One of 288 in a motherboard memory socket, this contact presses on a module's pad with 0.2 to 0.7 N and joins it to the board at 0.75 A through 10 mΩ at most. From the slot's middle plane on the board's face, y outward, the module's face comes to y 0.65 to 0.75 above z 2.3; the solder foot ends at y 3.25, level within 0.10 mm; and the housing, whose underside rests on the contact at z 0.8 with 0.4 N, has a blind slit 0.26 mm wide at y 1.68 to 1.98, up to z 2.6, and a spring room 0.44 mm wide at y 0.43 to 1.47, up to z 5.6, open to the slot through its wall at y 0.8, under a lip that reaches out to y 1.05. Modules go in 25 times, soldering reaches 260 °C, and 1,440 million are needed a year.

A bent strip would put bending errors into both the force and the foot's level. This contact is blanked flat from 0.25 mm phosphor bronze, so the die alone sets the contact's share of both, at the speed that 1,440 million a year need. The housing's underside, against which the shoulders seat, adds its own bow to the feet's level. The contact is nickel plated, with gold on the crest and tin on the tail.

The free crest stands at y 0.47. A module face at 0.65 to 0.75 moves it by 0.18 to 0.28 mm, which at an estimated 1.95 N/mm gives 0.35 to 0.55 N. To gain spring length, the arm starts under the housing and turns up through a wide elbow. The beam then tapers to 0.21 mm just above its waist. The tip ends at y 0.9, behind the slot's wall, where the module cannot catch it, and narrows to 0.12 mm to stay clear of the room's back.

Two barbs on the post bite outward by 0.07 and 0.04 mm. A shoulder at z 0.8 stops the contact and props the housing.

The model, in CadQuery:

```python
"""Contact. Drawn free: a module 1.4 thick presses each crest 0.23 outward, with 0.45 N. The spring runs from the post, under the housing,
and up the passage; its tip hides under the lip. The contact is pressed in by its base, under the post, until its shoulder seats."""

from math import cos, radians, sin, tan
import cadquery as cq

UNDER_Z = 0.8
POST_MOUTH = 0.06
STRIP_T, TAIL_Y, TAIL_H, FOOT_Y, EDGE_R = 0.25, 3.25, 0.2, 2.25, 0.1
POST_IN, POST_OUT, POST_TOP, POST_LEAD = 1.68, 1.98, 2.5, 0.3
BARBS, BARB_L = [(1.2, 0.07), (1.8, 0.04)], 0.35  # height and bite; they cut into the outer end of the slit
BASE_Z, ARM_TOP, ARM_W, ARM_R, ELBOW_Y, ELBOW_R, ELBOW_W = 0.2, 0.58, 0.32, 0.3, 0.22, 0.8, 0.5
BEAM_W, WAIST_Z, WAIST_R, TIP_Z, TIP_W = 0.2, 2.8, 2, 5.5, 0.12  # the tip tapers, to stay clear of the passage's back
CREST_GAP, CREST_Z, CREST_R, LEAN, LEAD_IN = 0.94, 4.7, 1.0, 22, 35


def plate(outline, thickness):
    """A flat blank across the slot, from its corners (y, z, radius)."""
    points = [(y, z) for y, z, _ in outline]
    profile = cq.Sketch().polygon(points + points[:1])
    for y, z, radius in outline:
        if radius:
            profile = profile.vertices(cq.selectors.NearestToPointSelector((y, z, 0))).fillet(radius).reset()
    return cq.Workplane("YZ").placeSketch(profile).extrude(thickness / 2, both=True)


def contact_sides():
    """The contact's outer and inner edge as corners (y, z, radius), each from the base to the tip."""
    lean, lead_in = radians(LEAN), radians(LEAD_IN)
    crest_y = CREST_GAP / 2 + CREST_R * (1 - cos((lead_in - lean) / 2) / cos((lead_in + lean) / 2))
    waist_y = crest_y + (CREST_Z - WAIST_Z) * tan(lean)
    tip_y = crest_y + (TIP_Z - CREST_Z) * tan(lead_in)
    tail = [(POST_OUT, BASE_Z, EDGE_R), (FOOT_Y, 0, EDGE_R), (TAIL_Y, 0, 0), (TAIL_Y, TAIL_H, EDGE_R), (FOOT_Y + TAIL_H, TAIL_H, EDGE_R),
            (FOOT_Y, UNDER_Z, 0), (POST_OUT, UNDER_Z, 0)]
    barbs = [corner for z, bite in BARBS for corner in ((POST_OUT, z, 0), (POST_OUT + bite, z, 0), (POST_OUT, z + BARB_L, 0))]
    post = [(POST_OUT - POST_MOUTH, POST_TOP, EDGE_R), (POST_IN + POST_MOUTH, POST_TOP, EDGE_R), (POST_IN, POST_TOP - POST_LEAD, 0)]
    back = [(POST_IN, ARM_TOP, ARM_R), (ELBOW_Y + ELBOW_W, ARM_TOP, ELBOW_R - ARM_W), (waist_y + BEAM_W / cos(lean), WAIST_Z, WAIST_R + BEAM_W),
            (crest_y + BEAM_W / cos(lead_in), CREST_Z, CREST_R - BEAM_W), (tip_y + TIP_W * cos(lead_in), TIP_Z - TIP_W * sin(lead_in), EDGE_R)]
    front = [(POST_IN, BASE_Z, 0), (ELBOW_Y, ARM_TOP - ARM_W, ELBOW_R), (waist_y, WAIST_Z, WAIST_R), (crest_y, CREST_Z, CREST_R), (tip_y, TIP_Z, 0)]
    return tail + barbs + post + back, front


outer, inner = contact_sides()

result = plate(outer + inner[::-1], STRIP_T)
```
